An aluminium oval piston must slide in an aluminium bore without touching it, and must not roll. This part runs between the two.

- Piston seat: two half circles of 11.95 mm radius, centres 23 mm apart, joined by straights. It is 8 mm long, between walls of 13.7 mm radius. One wall comes off for fitting.
- Bore: same centres, 14 mm radius, up to 0.05 mm larger.
- Roll from this fit: at most 0.7° each way.
- Side load 184 N; torque 1.2 N m.
- Speed up to 1,000 mm/s, greased once.
- It must not seize between -20 and 80 °C.
- One per piston, 2,000 a year.

Play decides this part, because the roll comes from it. A 2 mm band on the seat leaves 0.05 mm a side, which at the end of the flats, 11.5 mm from the axis, is 0.25° of roll. With the widest bore and a band 0.03 mm thin it is 0.65°.

Moulding would add draft and a parting line to the running face. So I cut the band from calibrated acetal tape and bend it hot round an oval form; both faces stay as supplied. Acetal slides well on the greased bore, and 184 N on one flat is only about 1.1 MPa.

A closed ring would grow against the bore in heat. The band is split by 1.5 mm in the middle of one flat. Warming from 20 to 80 °C closes about 0.7 mm of that, while the thickness grows only 0.01 mm, so the play stays. A width of 7.8 mm leaves 0.2 mm between the walls.

The part in CadQuery (millimetres):

```python
"""Piston guide. A parallel band on the piston's seat, split in the middle of its upper (+Y) flat."""

import cadquery as cq

BORE_W, BORE_H = 51, 28  # oval with the area of a 40 circle, drawn to +0.1/0 and Ra 0.4
BORE_R = BORE_H / 2
OVAL_SPAN = BORE_W - BORE_H  # between the oval's two arc centres
GUIDE_T, GUIDE_L, GUIDE_GAP = 2, 7.8, 1.5  # calibrated tape, 0/-0.03 in thickness
GUIDE_PLAY = 0.05  # a side, all round the bore
GUIDE_R = BORE_R - GUIDE_PLAY
GUIDE_SEAT_R = GUIDE_R - GUIDE_T

result = (
    cq.Workplane("XY")
    .slot2D(OVAL_SPAN + 2 * GUIDE_R, 2 * GUIDE_R)
    .slot2D(OVAL_SPAN + 2 * GUIDE_SEAT_R, 2 * GUIDE_SEAT_R)
    .extrude(GUIDE_L / 2, both=True)
    .cut(cq.Workplane("XY").box(GUIDE_GAP, BORE_R, 2 * GUIDE_L, centered=(True, False, True)))
)
```
